- Closes the rear of a tabletop wrist trainer's housing and anchors its linear drive. 300 a year.
- Datum: this wall's outer face is x = 0, with x inward; y = 0 is the middle; z = 0 is the housing's lower edge.
- Side walls: inner faces at y = ±46, outer faces at ±51, 104 high, starting at x = 2. Their outer edges are rounded by 2 below and 4 above.
- Forearm trough: inner radius 63, 3 thick, arc centre at z = 147, starting at x = 2.
- Bottom cover: top face at z = 4, rear edge at x = 2.2.
- Two drive brackets stand on the inside at x = 6. They have M3 threads at y = ±25, z = 14 and 50. Corner blocks are bonded beside them, y = ±36 to ±46, z = 4 to 18.
- Load: 237 N along x, either way, at z = 32.
- Indoor use; the rear face is in view.

The wall has to locate three bonded neighbours and pass 237 N into them. I rout it from ABS sheet, which bonds with solvent and needs no mould.

It has two steps. A 2 mm lip covers the ends of side walls and trough. Behind it a 4 mm spigot, 92 wide, fits between the side walls and under the trough, so the parts find their places in the jig. The spigot starts at z = 4 and leaves the cover its room. Its two sides give about 766 mm² of bond, so the drive's load is only 0.3 MPa in shear there.

ABS creeps under a tight screw. The four holes are therefore 5.1 mm, for steel sleeves of 5 mm that carry the clamping. Counterbores of 7.6 x 2 mm take the sleeves' heads and nearly all of the screw heads. The outer rim is rounded by 1.5 mm.

The part in FreeCAD (millimetres):

```python
"""Rear wall."""

import math
import FreeCAD as App
import Part
from FreeCAD import Vector

AXIS_Z = 67
CRANK = 35  # the drive's rear pin, where the load acts, lies this far below the wrist's axis
REAR_Z = AXIS_Z - CRANK
WIDTH = 102
HEIGHT = 104
SIDE_T, END_T, END_LIP = 5, 6, 2  # the end walls' spigots locate sides and trough
INSIDE = WIDTH / 2 - SIDE_T
TOP_R, BOTTOM_R, END_R = 4, 2, 1.5
TROUGH_R, TROUGH_T = 63, 3
TROUGH_Z = HEIGHT + math.sqrt(TROUGH_R**2 - INSIDE**2)  # centre of the trough's arc
REAR_SCREW_Y, REAR_SCREW_Z = 25, 18  # to each side of the rear pin
COUNTERBORE_D, COUNTERBORE_H = 7.6, 2
LIMITER_HOLE = 5.1
COVER_T = 3
COVER_Z = 1
FLOOR = COVER_Z + COVER_T

X = Vector(1, 0, 0)


def housing_section(length):
    section = Part.makeBox(length, WIDTH, HEIGHT, Vector(0, -WIDTH / 2, 0))
    for top, radius in ((True, TOP_R), (False, BOTTOM_R)):
        corners = [e for e in section.Edges
                   if abs(e.CenterOfMass.x - length / 2) < 1e-6 and (e.CenterOfMass.z > HEIGHT / 2) == top]
        section = section.makeFillet(radius, corners)
    return section.cut(Part.makeCylinder(TROUGH_R, length, Vector(0, 0, TROUGH_Z), X))


def end_wall():
    """Its outer face lies at x = 0, and the spigot points to +x."""
    lip = housing_section(END_LIP)
    lip = lip.makeFillet(END_R, [e for e in lip.Edges if abs(e.CenterOfMass.x) < 1e-6])
    depth = END_T - END_LIP
    spigot = Part.makeBox(depth, 2 * INSIDE, HEIGHT, Vector(END_LIP, -INSIDE, FLOOR))
    spigot = spigot.cut(Part.makeCylinder(TROUGH_R + TROUGH_T, depth, Vector(END_LIP, 0, TROUGH_Z), X))
    return lip.fuse(spigot).removeSplitter()


holes = []
for y in (-REAR_SCREW_Y, REAR_SCREW_Y):
    for z in (REAR_Z - REAR_SCREW_Z, REAR_Z + REAR_SCREW_Z):
        holes.append(Part.makeCylinder(LIMITER_HOLE / 2, END_T + 2, Vector(-1, y, z), X))
        holes.append(Part.makeCylinder(COUNTERBORE_D / 2, COUNTERBORE_H + 1, Vector(-1, y, z), X))

wall = end_wall()
for hole in holes:
    wall = wall.cut(hole)

result = wall
Part.show(result)
```
